- Two of these hold the top of a window pane against the inside of a steel rail in a lantern.
- Take the rail's lower edge as datum. Its inside face is flat for 27 mm above that.
- The pane is 3 mm thick and lies against this face, with its top edge 7.6 mm up. Leave 1 to 2 mm above it for heat and tolerance.
- The pane arrives last, after the frame has been painted and stoved. It swings up from inside the lantern, so the way must be open until then.
- Securing it should take a thumb and no tool, and a shop must be able to release it.
- Each holds back 3 N when the lantern is jerked.
- From outside, no more than 2 mm may show below the rail.
- 120,000 are needed a year.

The piece must let the pane in, then hold it, so I use a soft strip that is folded at glazing: 0.5 mm DC01 steel, 8 mm wide. It is stamped as an angle and spot welded by a 13 mm foot above the pane.

A short shelf reaches over the glass, 1.5 mm above its edge. The 9 mm wing starts out level and is thumbed down behind the pane, which it overlaps by 7.5 mm. It ends just above the rail's lower edge, out of sight.

A 4 mm slot at the fold leaves two strips of 2 mm, which decide where and how hard it bends. At a yield of about 200 MPa they take 200 × 4 × 0.5² / 4 = 50 N·mm. Over 9 mm that is about 5.6 N: easy for a thumb, and nearly twice the 3 N it must resist. Lifting the wing frees the pane, though the fold won't survive many turns.

CAD program (FreeCAD, mm):

```python
"""Glass tab. Its foot is welded to a top rail, and a thumb folds its wing down over the pane.

Drawn folded, z up. The origin is on the rail's inside face, at the underside of the shelf:
9.1 mm above the rail's lower edge.
"""

import math

import FreeCAD as App
import Part
from FreeCAD import Vector

GLASS = 3
TAB_T, TAB_W, TAB_FOOT = 0.5, 8, 13             # thickness, width and height of the foot
TAB_WING = 9
TAB_SLOT = 4
TAB_R = TAB_T               # inside bend radius
TAB_OUT = TAB_R + TAB_T     # outside bend radius

X0 = -TAB_W / 2


def line(y1, z1, y2, z2):
    return Part.LineSegment(Vector(X0, y1, z1), Vector(X0, y2, z2)).toShape()


def bend(y, z, r):
    """Quarter arc about (y, z): up and outward for r > 0, down and inward for r < 0."""
    m = r * math.sqrt(0.5)
    return Part.Arc(Vector(X0, y, z + r), Vector(X0, y + m, z + m), Vector(X0, y + r, z)).toShape()


profile = Part.Wire([
    line(0, TAB_FOOT, 0, TAB_OUT),
    bend(TAB_OUT, TAB_OUT, -TAB_OUT),
    line(TAB_OUT, 0, GLASS - TAB_R, 0),
    bend(GLASS - TAB_R, -TAB_R, TAB_R),
    line(GLASS, -TAB_R, GLASS, -TAB_WING),
    line(GLASS, -TAB_WING, GLASS + TAB_T, -TAB_WING),
    line(GLASS + TAB_T, -TAB_WING, GLASS + TAB_T, -TAB_R),
    bend(GLASS - TAB_R, -TAB_R, TAB_OUT),
    line(GLASS - TAB_R, TAB_T, TAB_OUT, TAB_T),
    bend(TAB_OUT, TAB_OUT, -TAB_R),
    line(TAB_T, TAB_OUT, TAB_T, TAB_FOOT),
    line(TAB_T, TAB_FOOT, 0, TAB_FOOT),
])
tab = Part.Face(profile).extrude(Vector(TAB_W, 0, 0))
slot = Part.makeBox(TAB_SLOT, 2 * TAB_T, 2 * TAB_T, Vector(-TAB_SLOT / 2, GLASS - TAB_T, -TAB_T))

result = tab.cut(slot)
Part.show(result)
```
